- One straight section of the air chain that curls and straightens a finger in a therapy glove.
- Datum: the section's middle, on its axis. The cloth lies 11.5 below the axis. The next finger's chain, with the same section, runs 20 away.
- At each end stands a rigid ring, its face 8 from the middle. Its socket is 14.2 wide near the mouth, narrows to 13.8, and is 3.4 deep; the section is held there, airtight.
- Air from −0.7 to +1.5 bar. At 1.35 bar the section should push with about 20 N.
- It must lengthen by 15 and bend with the finger, some 160,000 times.
- 360,000 a year.

Twenty newtons at 0.135 MPa needs about 150 mm². Folds 18 across with roots of 10 have a mean diameter of 14 and so 154 mm². They clear the cloth by 2.5 and the next chain by 2.

Five folds at a pitch of 3.2 fill the 16 between the rings. Lengthening by 15 opens each fold by 3 on average, to 6.2. Between a root and a crest, half a fold has more than 4 of wall for a span of 3.1, so it keeps some slope. The two halves next to the necks have only about 3 of wall and open little. Even if they stay shut, the other eight reach 3.5 and keep some slope. Roots are rounded R0.4 and crests R0.9.

The shape is hollow with undercuts inside, and has to be soft, so it is blown from soft PVC. The parison is a plain tube of 9.5 x 2.6, which passes inside the 10 mm roots as the mould closes. The wall ends at 0.6 in the roots and 0.3 at the crests.

The necks are 14 outside and 3.3 long, blown longer and trimmed. Only their outside is glued, because the mould sizes that face and not the bore. Fatigue life has to be tested.

The part in FreeCAD (millimetres):

```python
"""Bellows. Z runs along its axis from one ring's face, so the section's middle is at z = 8."""

import math
import FreeCAD as App
import Part
from FreeCAD import Vector

FOLDS, FOLD_PITCH, FOLD_D, ROOT_D = 5, 3.2, 18, 10
ROOT_R, CREST_R, FOLD_WALLS = 0.4, 0.9, (0.6, 0.3)  # a blown wall is thickest at the roots
NECK_D, NECK_L = 14, 3.3
NECK_BORE = 12.1  # left as blown, 11.2 to 13: a ring holds the neck by its outside alone
BELLOWS_L = FOLDS * FOLD_PITCH


def fold_profile(inside):
    """The arcs of one section's roots and crests, outside or inside, each as three points. Straight flanks join them; the first and last arc run into the necks."""
    root_wall, crest_wall = FOLD_WALLS if inside else (0, 0)
    low, high = ROOT_R + root_wall, CREST_R - crest_wall
    neck, crest = (NECK_BORE if inside else NECK_D) / 2 + low, FOLD_D / 2 - CREST_R
    centres = [neck, *[ROOT_D / 2 + ROOT_R] * (FOLDS - 1), neck]
    turns = [math.atan2(crest - root, FOLD_PITCH / 2) + math.asin((low + high) / math.hypot(crest - root, FOLD_PITCH / 2)) for root in centres]

    def arc(x, z, r, a, b):
        return [Vector(x + r * math.cos(t), 0, z + abs(r) * math.sin(t)) for t in (a, (a + b) / 2, b)]

    roots = [arc(centres[k], k * FOLD_PITCH, -low, -turns[k] * (k > 0), turns[k] * (k < FOLDS)) for k in range(FOLDS + 1)]
    crests = [arc(crest, (k + 0.5) * FOLD_PITCH, high, -turns[k], turns[k + 1]) for k in range(FOLDS)]
    return [each for pair in zip(roots, crests) for each in pair] + roots[-1:]


def make_bellows():
    start, end = -NECK_L, BELLOWS_L + NECK_L
    edges, starts, ends = [], [], []
    for inside in (False, True):
        arcs = fold_profile(inside)
        neck = arcs[0][0].x
        starts.append(Vector(neck, 0, start))
        ends.append(Vector(neck, 0, end))
        lines = [(starts[-1], arcs[0][0]), (arcs[-1][-1], ends[-1])]
        lines += [(a[-1], b[0]) for a, b in zip(arcs, arcs[1:])]
        edges += [Part.LineSegment(*line).toShape() for line in lines]
        edges += [Part.Arc(*arc).toShape() for arc in arcs]
    edges += [Part.LineSegment(*pair).toShape() for pair in (starts, ends)]
    wall = Part.Face(Part.Wire(Part.sortEdges(edges)[0]))
    return wall.revolve(Vector(0, 0, 0), Vector(0, 0, 1), 360)


result = make_bellows()
Part.show(result)
```
